A cabinet with mains equipment needs a lockable door in its side. The opening in the frame is 700 mm wide and 670 high, and the door should lie flush in it with gaps under 5 mm.

Measured from the opening's middle, the two hinge pins stand 348.5 mm to one side, 5 mm in front of the frame's outer face. The hinges' M5 screws into the door are 13.5 mm inward of the pins, at heights of ±174 and ±204. On the other side, at mid-height, a stop plate reaches 22 mm into the opening, with its front 18 mm behind the frame's outer face. The bought quarter-turn lock has a 19 mm body with flats 16 apart, and a 45 mm cam that must catch behind that stop. The door needs an M5 earth stud near its hinges. It is opened for service only, 20 are made a year, and the hall is dry.

I fold the door from 1.5 mm steel sheet into a shallow tray, 694 by 664 mm, which leaves 3 mm all round. The flanges stiffen the edges. They are 18 mm deep, so the lock-side flange closes directly on the stop. They end 4 mm short of each corner, which keeps the folds clear of each other. The tray is powder coated and weighs about 6 kg.

The lock's hole is 48 mm from the door's edge, or 51 from the frame. The cam therefore ends 6 mm from the frame and overlaps the stop by 16. The hole has two flats, 16.3 apart, so the body can't turn with the key.

Hinge holes are 5.5 mm, 12 mm from the edge. The earth stud sits inside the hinge-side flange, where its wire moves least.

The part in build123d (millimetres):

```python
"""Side door. The origin is the door's middle on its outer face, and y points into the cabinet. The door is hung with z down."""

import math
from collections import namedtuple
from functools import cache
from build123d import *

PITCH = {2.5: 0.45, 3: 0.5, 4: 0.7, 5: 0.8, 6: 1, 8: 1.25, 10: 1.5, 12: 1.75, 16: 1.5}
CORE = {2.5: 2.05, 3: 2.5, 4: 3.3, 5: 4.2, 6: 5, 8: 6.8, 10: 8.5, 12: 10.2, 16: 14.5}
CLEAR = {2.5: 2.9, 3: 3.4, 4: 4.5, 5: 5.5, 6: 6.6, 8: 9, 10: 11}
DRILL_POINT = 118
TAP_RUN_OUT = 2.5  # pitches of core hole under a thread
REAM_STOCK, REAM_RUN_OUT = 0.15, 0.6
LEAD_IN = 0.5
Cut = namedtuple("Cut", "kind mouths d depth", defaults=(0, 0))
HIGH = (Align.CENTER, Align.CENTER, Align.MAX)


def at(way, level, spots=((0, 0),)):
    """Planes that look along way ("+X" to "-Z") at that level, through spots given in the two other coordinates."""
    k, sign = "XYZ".index(way[1]), int(way[0] + "1")
    normal = [sign * (i == k) for i in range(3)]
    return [Plane((*s[:k], level, *s[k:]), x_dir=(0, 1, 0) if k == 0 else (1, 0, 0), z_dir=normal) for s in spots]


def grid(us, vs):
    return [(u, v) for u in us for v in vs]


def both(size, middle=0):
    return (middle - size, middle + size)


def clear(mouths, m, depth):
    return Cut("hole", mouths, CLEAR[m], depth + 0.5)


def outline(points, plane=Plane.XY):
    """A closed sketch through (u, v) or (u, v, corner radius)."""
    with BuildSketch(plane) as sketch:
        Polygon(*[p[:2] for p in points], align=None)
        for u, v, radius in (p for p in points if len(p) > 2):
            fillet(sketch.vertices().sort_by_distance((u, v, 0))[0], radius)
    return sketch.sketch


def rounded(length, width, radius, plane):
    with BuildSketch(plane) as sketch:
        RectangleRounded(length, width, radius)
    return sketch.sketch


def arc_slot(radius, width, start, sweep):
    with BuildSketch() as sketch:
        with BuildLine(mode=Mode.PRIVATE):
            middle = CenterArc((0, 0), radius, start, sweep)
        SlotArc(middle, width)
    return sketch.sketch


def spin(profile, plane=Plane.XY, mode=Mode.ADD):
    """Revolves a profile of (radius, height) about the plane's z."""
    upright = Plane(plane.origin, x_dir=plane.x_dir, z_dir=-plane.y_dir)
    revolve(outline(profile, upright), Axis(plane.origin, plane.z_dir), mode=mode)


def block(xs, ys, zs, mode=Mode.ADD):
    with Locations((min(xs), min(ys), min(zs))):
        Box(*(abs(b - a) for a, b in (xs, ys, zs)), align=Align.MIN, mode=mode)


@cache
def cutter(kind, d, depth):
    """The room that one feature takes, under a mouth at z = 0."""
    def drilled(size, deep):
        return [(size / 2, -deep), (0, -deep - size / 2 / math.tan(math.radians(DRILL_POINT / 2)))]

    with BuildPart() as room:
        if kind == "groove":
            extrude(arc_slot(*d), amount=-depth)
        elif kind == "flats":
            Cylinder(d[0] / 2, depth, align=HIGH)
            block(both(d[1] / 2), both(d[0]), (0, -depth), Mode.INTERSECT)
        elif kind == "notch":
            Cylinder(d[0] / 2, depth, align=HIGH)
            block(both(d[1] / 2), (0, d[2] - d[0] / 2), (0, -depth))
        elif isinstance(d, tuple):
            extrude(rounded(*d, Plane.XY), amount=-depth)
        elif kind == "hole":
            spin([(0, 0), (d / 2, 0), *drilled(d, depth)])
        elif kind == "tap":
            spin([(0, 0), (d / 2, 0), (d / 2, -depth), (CORE[d] / 2, -depth), *drilled(CORE[d], depth + TAP_RUN_OUT * PITCH[d])])
        elif kind == "ream":
            spin([(0, 0), (d / 2, 0), (d / 2, -depth - REAM_RUN_OUT), *drilled(d - REAM_STOCK, depth + REAM_RUN_OUT)])
        elif kind == "sink":
            spin([(0, d / 2), (d / 2, d / 2), (d / 2, 0), (0, -d / 2)])
        elif kind == "seat":
            spin([(0, 0), (d / 2 + LEAD_IN, 0), (d / 2, -LEAD_IN), (d / 2, -depth), (0, -depth)])
        else:
            Cylinder(d / 2, depth, align=HIGH)
    return room.part


def machine(cuts):
    """Takes the machined features out of the part being built."""
    for cut in cuts:
        if cut.kind == "face":
            split(bisect_by=cut.mouths[0], keep=Keep.BOTTOM)
        else:
            with Locations(*cut.mouths):
                add(cutter(cut.kind, cut.d, cut.depth), mode=Mode.SUBTRACT)


def folded(path, t, plane):
    """The section of a sheet whose middle follows path round square corners, with an inside radius of t."""
    ways = [(Vector(b) - Vector(a)).normalized() for a, b in zip(path, path[1:])]
    left, right = [], []
    for point, before, after in zip(path, [None, *ways], [*ways, None]):
        shift = sum((Vector(-w.Y, w.X) for w in (before, after) if w is not None), Vector()) * (t / 2)
        turn = 0 if before is None or after is None else round(before.cross(after).Z)
        for side, sign in ((left, 1), (right, -1)):
            corner = Vector(point) + shift * sign
            side.append((corner.X, corner.Y, t if turn == sign else 2 * t) if turn else (corner.X, corner.Y))
    return outline(left + right[::-1], plane)


STUD_D = 5
Fitting = namedtuple("Fitting", "m pitch head head_high tail bore", defaults=(0,))
FITTINGS = {"Power socket": Fitting(36, 1.5, 42, 30, 18), "Signal socket": Fitting(23, 1, 27, 24, 16), "User socket": Fitting(16, 1.5, 20, 18, 14),
            "Air socket": Fitting(12, 1, 15, 9, 12, 4.2), "Reset button": Fitting(12, 1, 16, 5, 18),
            "User connector": Fitting(16, 1.5, 20, 7, 10), "Main switch": Fitting(22, 1, 60, 32, 55), "Mains gland": Fitting(20, 1.5, 26, 24, 9, 9.2), "Air inlet": Fitting(14, 1, 18, 10, 18, 6.2),
            "Lock body": Fitting(19, 1, 28, 4, 20), "Pendant socket": Fitting(23, 1, 27, 24, 16), "Mode switch": Fitting(22, 1, 30, 14, 45)}
FITTING_PLAY = 0.3
LOCK_FLATS, SWITCH_KEY = 16, (3.2, 24.1)  # what keeps a lock and a rotary switch from turning; the notch is to IEC 60947-5-1


def fitting_hole(name, mouths, wall):
    d = FITTINGS[name].m + FITTING_PLAY
    if name == "Lock body":
        return Cut("flats", mouths, (d, LOCK_FLATS + FITTING_PLAY), wall)
    if name.endswith("switch"):
        return Cut("notch", mouths, (d, *SWITCH_KEY), wall)
    return Cut("hole", mouths, d, wall)


DEPTH = 800
SQUARE = 50
RAIL_LOW, FRAME_TOP = 80, 850
OPENING = (RAIL_LOW + SQUARE, FRAME_TOP - SQUARE)
OPENING_H = OPENING[1] - OPENING[0]
SHORT_RAIL_L = DEPTH - 2 * SQUARE
HINGE_Z = 189
HINGE_HOLE_X = 13.5
HINGE_HOLE_Z = 15
HINGE_GAP = 1.5
HINGE_SPOTS = [z + dz for z in both(HINGE_Z) for dz in both(HINGE_HOLE_Z)]
EARTH_Z = 280  # earth stud, from the door's middle; below it once the door is hung
SHEET_T = 1.5
DOOR_GAP = 3
DOOR_FLANGE = 18
LOCK_FROM_EDGE = 48
SIDE_DOOR_W = SHORT_RAIL_L - 2 * DOOR_GAP


def earth_seat(width):
    """On the inside of a tray's right flange"""
    return at("-X", width / 2 - SHEET_T, [(11, EARTH_Z)])


def door_cuts(width):
    return [clear(at("-Y", 0, grid([width / 2 + HINGE_GAP - HINGE_HOLE_X], HINGE_SPOTS)), 5, SHEET_T), fitting_hole("Lock body", at("-Y", 0, [(LOCK_FROM_EDGE - width / 2, 0)]), SHEET_T)]


width = SIDE_DOOR_W
height = OPENING_H - 2 * DOOR_GAP
flange = DOOR_FLANGE
cuts = door_cuts(SIDE_DOOR_W)

t = SHEET_T
with BuildPart() as panel:
    for span, across, plane in ((width, height, Plane.XY), (height, width, Plane((0, 0, 0), x_dir=(0, 0, 1), z_dir=(-1, 0, 0)))):
        edge = (span - t) / 2
        extrude(folded([(-edge, flange), (-edge, t / 2), (edge, t / 2), (edge, flange)], t, plane), amount=across / 2 - 2 * t - 1, both=True)
    machine([*cuts, Cut("hole", earth_seat(width), STUD_D, t)])

result = panel.part
```
